The catch fork under a robot's carton gripper slides on two rails. Each rail is fixed to a beam, and this is the beam; two per gripper, 600 a year.

Distances run from its front end, which butts against an upright 30 mm square.
- Rail on top: 20 mm wide, from 23 to 243 mm, with M5 screws at 43, 103, 163 and 223 mm that reach 21 mm into the beam.
- Corner plates on both sides, 30 mm apart, tie beam to upright with M6 through-bolts at 25 and 73 mm.
- A crossbar meets the inner side at 240 mm, held by an M6 screw through the beam.

If a carton slips, each upright passes on 370 N, acting 125 mm behind the beam's front end. The beam may run on to 265 mm. Keep it light: its weight comes off the payload. Wet card and dust are normal.

The corner plates and the upright ask for a 30 mm square, and standard slotted aluminium profile comes in that size. I saw it to 255 mm, which ends 12 mm behind the rail and gives the crossbar's 30 mm width its full seat.

The slots save weight, but I don't hang the rail on slot nuts, which can creep under knocks. Its four screws go into M5 threads tapped straight through the core, which is 12 mm thick between the slots; the 21 mm reach just fills it. Stock profile also has a bore along the core, up to about 7 mm wide, which the program leaves out. It cuts the thread from 12 mm to 5 mm, some 60 mm² in shear, which strips at about 8 kN in 6063-T6 (130 MPa). A slipped carton (46 N m, see below) pulls about 46 N m / 0.06 m + 370 N = 1.1 kN on one screw, so the thread still holds. The screws are tightened to 4 N m, about 4 kN, and no more. The corner bolts and the crossbar's screw pass through 6.6 mm holes across the beam, so they can't slide either.

A slipped carton bends the corner with 370 N x 0.125 m = 46 N m. The two corner plates take that, and the steel rail stiffens the beam behind them.

All holes are drilled in one jig, which keeps the rail's threads in line with the corner. The rail itself has 6 mm holes, so it can still shift 0.5 mm either way on its M5 screws: on the assembled fork the two rails are gauged parallel before their screws are tightened. The sawn ends are broken by 0.3 mm.

The part in CadQuery (millimetres):

```python
"""Fork beam."""

import cadquery as cq

PROFILE = 30
HAND_RAIL_PITCH = 60
JAW_RAIL = 220
FORK_Y = -350
FORK_BEAM = 255
GUSSET_HOLES = [(0, -25), (0, -70), (40, 0), (88, 0)]
BRUSH_BREAK = 0.3


def row(count, pitch):
    return [(k - (count - 1) / 2) * pitch for k in range(count)]


def slotted_section(length):
    """A T-slot profile, 30 wide and 30 high, with 8 mm slots."""
    half = PROFILE / 2
    slot = (
        cq.Workplane("XY")
        .polyline([(half + 1, -4), (half + 1, 4), (half - 2.5, 4), (half - 2.5, 8), (half - 5, 8), (6, 4), (6, -4), (half - 5, -8), (half - 2.5, -8), (half - 2.5, -4)])
        .close()
        .extrude(length)
    )
    section = cq.Workplane("XY").rect(PROFILE, PROFILE).extrude(length).edges("|Z").fillet(2)
    for a in (0, 90, 180, 270):
        section = section.cut(slot.rotate((0, 0, 0), (0, 0, 1), a))
    return section


def slotted_bar(length, across=(), upright=()):
    """Along z. across and upright: (diameter, z) of holes through its core along x and y."""
    part = slotted_section(length).faces("<Z or >Z").edges().chamfer(BRUSH_BREAK)
    for holes, plane in ((across, "YZ"), (upright, "XZ")):
        for d, z in holes:
            part = part.cut(cq.Workplane(plane).center(0, z).circle(d / 2).extrude(PROFILE / 2, both=True))
    return part


HAND_RAIL_HOLES = row(4, HAND_RAIL_PITCH)
FORK_RAIL_Y = FORK_Y + PROFILE / 2 + 23 + JAW_RAIL / 2

start = FORK_Y + PROFILE / 2

result = slotted_bar(
    FORK_BEAM,
    across=[(6.6, x - PROFILE / 2) for x, _ in GUSSET_HOLES[2:]] + [(6.6, FORK_BEAM - PROFILE / 2)],
    upright=[(5, FORK_RAIL_Y - start + z) for z in HAND_RAIL_HOLES],
)
```
